The job here is to carry an encoder's glass code disc on its spindle. The datum is the rear face of the spindle bearing's inner ring, which this part must press on; all distances run rearward from it.

The spindle is 7.98 mm in diameter and ends at 6.5 mm. A round magnet of the same diameter, 2.5 mm long, follows it directly and needs holding too. The disc is 39 mm across and 1 mm thick, with a 13 mm bore. Its front face belongs at 2.5 mm, within 0.03 mm, and it is nudged under a microscope until its tracks run true, then bonded. Round the bearing, a fixed lip with a 14 mm bore stands out to 1 mm. The inner ring's flat ends at 10.6 mm diameter. Speed is 3000 r/min. 5,000 a year.

Disc, spindle and magnet share one axis, so a single turned part holds all three. The 8 mm bore leaves 0.02 mm for adhesive on the spindle. At 8 mm long, the hub reaches 1.5 mm past the spindle's end and holds the magnet in the same bore.

A nose of 10.4 mm diameter presses on the inner ring only, and passes through the fixed lip. It is 1.3 mm long, so the wider flange behind it runs 0.3 mm clear of the lip. The flange is 18 mm across and gives the glass a bonding face 2.5 mm wide at the 2.5 mm station.

The spigot is 12.6 mm in the disc's 13 mm bore. That 0.2 mm all round is room to centre the tracks, so the glass bore need not be precise.

Stainless 303 is turned from bar. The nose's face, the bore and the disc's seat are cut in one chucking, and the hub is parted off at its rear end. The bore has play on the spindle, so it is the nose's face on the inner ring that makes the disc run square.

The model, in CadQuery:

```python
"""Disc hub. z = 0 is the nose's face on the bearing's inner ring, and rearward is -z.

Names that end in _AT are places along the shaft from the motor's flange face, also negative rearward.
"""

import cadquery as cq

SMALL_EDGE = 0.3
SMALL_BEARING = (8, 16, 5, 10.6, 14)  # 688
SMALL_BEARING_AT = -158
BOND_GAP = 0.02
SPACER_L = 4
NOSE_D = 10.4
DISC_HUB_AT = SMALL_BEARING_AT - 2 * SMALL_BEARING[2] - SPACER_L
DISC_HUB_D, DISC_HUB_L, DISC_HUB_NOSE = 18, 8, 1.3
DISC_AT = -174.5
DISC_BORE = 13
DISC_FLOAT = 0.4  # room to centre the tracks before the disc is bonded


def turned(profile):
    """Revolves a half section, given as (diameter, z), about z."""
    points = [(d / 2, z) for d, z in profile]
    return cq.Workplane("XZ").polyline(points).close().revolve(360, (0, 0, 0), (0, 1, 0))


SPINDLE_D = SMALL_BEARING[0] - BOND_GAP
DISC_HUB_BORE, DISC_SPIGOT_D = SPINDLE_D + BOND_GAP, DISC_BORE - DISC_FLOAT
DISC_HUB = [(DISC_SPIGOT_D - 2 * SMALL_EDGE, -DISC_HUB_L), (DISC_SPIGOT_D, SMALL_EDGE - DISC_HUB_L), (DISC_SPIGOT_D, DISC_AT - DISC_HUB_AT), (DISC_HUB_D, DISC_AT - DISC_HUB_AT),
            (DISC_HUB_D, -DISC_HUB_NOSE), (NOSE_D, -DISC_HUB_NOSE), (NOSE_D, 0)]

result = turned([(DISC_HUB_BORE, -DISC_HUB_L), *DISC_HUB, (DISC_HUB_BORE + 2 * SMALL_EDGE, 0), (DISC_HUB_BORE, -SMALL_EDGE)])
```
